Wood screws hold a servo to an aircraft's rails through rubber grommets. If the user tightens a screw too far, the rubber goes solid and stops damping. A sleeve for each of the four screws shall prevent that; 80,000 a year are needed.

1. Screw: 2.6 mm over the thread, pan head 4.7 mm across. It must pass freely.
2. Grommet: 6 mm thick, with 3.1 mm holes that may stretch a little. It should end up squeezed by 0.5 to 1 mm between the screw head and the sleeve's foot.
3. Rail: plywood or softwood, which must not be dented.
4. Side load: up to 90 N on each sleeve, with vibration.
5. Oil mist and damp air. The user pushes it in by hand.

The screw head should land on metal before the rubber is flat. The sleeve is 5.5 mm long, with a 0.3 mm flange at its foot; 5.2 mm remain for the 6 mm grommet, a squeeze of 0.8 mm.

The bare tube would stand on the wood with only 2.8 mm². The flange, 5.8 mm across, raises that to about 13 mm², outside its rounded mouth.

An outside diameter of 3.3 mm stretches the grommet's hole by 0.2 mm, so the sleeve stays in while the servo is handled. With a 0.3 mm wall the bore is 2.7 mm, which passes the screw with 0.1 mm to spare. The turn into the flange has a 0.4 mm radius, which spares the rubber and the metal.

C260 brass is ductile enough to be cold-formed into a thin flanged cup and pierced, with little waste at 80,000 a year. Nickel plating protects it from damp.

The model, in CadQuery:

```python
"""Eyelet, drawn upside down: the flange's outer face, which stands on the rail, lies on z = 0, and the tube runs down from it."""

import cadquery as cq

EYELET_D, EYELET_L, EYELET_FLANGE_D, EYELET_T, EYELET_BEND_R = 3.3, 5.5, 5.8, 0.3, 0.4

r = EYELET_D / 2
eyelet = (
    cq.Workplane("XZ")
    .moveTo(r - EYELET_T, -EYELET_L)
    .lineTo(r - EYELET_T, -EYELET_T - EYELET_BEND_R)
    .tangentArcPoint((r + EYELET_BEND_R, 0), relative=False)
    .lineTo(EYELET_FLANGE_D / 2, 0)
    .lineTo(EYELET_FLANGE_D / 2, -EYELET_T)
    .lineTo(r + EYELET_BEND_R, -EYELET_T)
    .tangentArcPoint((r, -EYELET_T - EYELET_BEND_R), relative=False)
    .lineTo(r, -EYELET_L)
    .close()
    .revolve(360, (0, 0, 0), (0, 1, 0))
)

result = eyelet
```
